A bag former wraps film round a tube. Behind the tube, a pair of guides turns the film's two edges outward into a fin. Design the guide; we need 1,000 a year, two per former.

Sizes are in mm, heights from the tube's lower end, depths from its axis toward the back.

- Guiding faces: 3 apart at height 230, each leaning out 13°, to 59 apart at 352. Heated bars start below, at 220.
- Tube: its back is at depth 36 up to height 332. The funnel above runs back to depth 100 at 537.
- Film: passes between tube and guide, bunched up to 1.5 thick. Each edge gives the fin about 10.
- Carrier: a 6 thick plate in stainless steel 304, top at 323. Both guides stand in its window, 52 wide and ending at depth 62.
- Jam: up to 50 N straight down on each guide, anywhere on its guiding face. Nothing may stay bent, and the fin slot must stay narrow.
- Food contact, frequent washing, no lubricant.

Each film edge needs one smooth face that leads it from a wide V into a 3 mm slot. A flat plate set at 13° gives that, and one shape serves both sides. It is laser cut from stainless steel 304, which suits food and washing and welds to the carrier.

The plate is 126 long: 125 to span the V, and 1 below it for the rounding of the foot. Its front edge stands 2 off the tube's back, so film bunched to 1.5 still passes. Near the top this edge slopes back to follow the funnel. The rear edge is at depth 60, which clears the window's end by 2 and leaves 14 beyond a 10 mm fin for film that wanders.

The sheet is 3 thick. A jam pushes square to the face with 50 × sin 13° = 11 N. At the foot, 96 from the weld, that gives 11 × 96 / (22 × 3² / 6) = 32 MPa, or 33 with the edges rounded, and moves the foot about 0.3. A 1.2 sheet would move about 5, more than the slot's width.

The outline's corners have radius 2, so they don't catch the film. The edges along both faces are rounded to radius 1 in polishing: the film turns round the front ones, and hands meet them all in washing, so left sharp they could cut both. The foot reaches 1 below the V, so the faces are still 3 apart at height 230; if it ended there, its rounding would open the slot to 3.4 at the narrowest.

The model, in FreeCAD:

```python
"""Guide. Takes one edge of the film as it comes round the funnel, and turns it out into the fin. Its origin is level with the foot of the V, in mid-sheet, and on the tube's axis in depth. The plate is drawn upright, before it is leaned out 13 degrees."""

import FreeCAD as App
import Part
from FreeCAD import Vector
from math import cos, radians

SHEET = 3
WAIST = (100, 36, 36, 19, 33)  # front corners no tighter than the brake can step them
UPPER = (178, 40, 100, 68, 62)  # the front stays upright and the back leans out, so the film's edges reach the guides from behind
TUBE_HEIGHT = 332
FUNNEL_HEIGHT = 205
GUIDE_Z = 230
GUIDE_LENGTH = 125
GUIDE_LEAN = 13
GUIDE_GAP = 2  # from tube and funnel
GUIDE_BACK_Y = 60
GUIDE_CORNER = 2
GUIDE_EDGE = 1  # along both faces, for film and hands; the foot reaches as far below the V, so its rounding doesn't widen the slot


def funnel_size(z):
    """The funnel's section at height z above the outlet."""
    return [low + (high - low) * (z - TUBE_HEIGHT) / FUNNEL_HEIGHT for low, high in zip(WAIST, UPPER)]


lean, front = radians(GUIDE_LEAN), WAIST[2] + GUIDE_GAP
knee, top = (TUBE_HEIGHT - GUIDE_Z) / cos(lean), funnel_size(GUIDE_Z + GUIDE_LENGTH * cos(lean))[2] + GUIDE_GAP
points = [(front, -GUIDE_EDGE), (GUIDE_BACK_Y, -GUIDE_EDGE), (GUIDE_BACK_Y, GUIDE_LENGTH), (top, GUIDE_LENGTH), (front, knee)]
outline = Part.makePolygon([Vector(-SHEET / 2, y, z) for y, z in points + points[:1]])
guide = Part.Face(outline).extrude(Vector(SHEET, 0, 0))
corners = [e for e in guide.Edges if abs(e.CenterOfMass.x) < 0.01]  # the edges through the sheet
guide = guide.makeFillet(GUIDE_CORNER, corners)
rims = [e for e in guide.Edges if abs(e.CenterOfMass.x) > 0.01]  # the edges along both faces, rounded in polishing
guide = guide.makeFillet(GUIDE_EDGE, rims)

result = guide
Part.show(result)
```
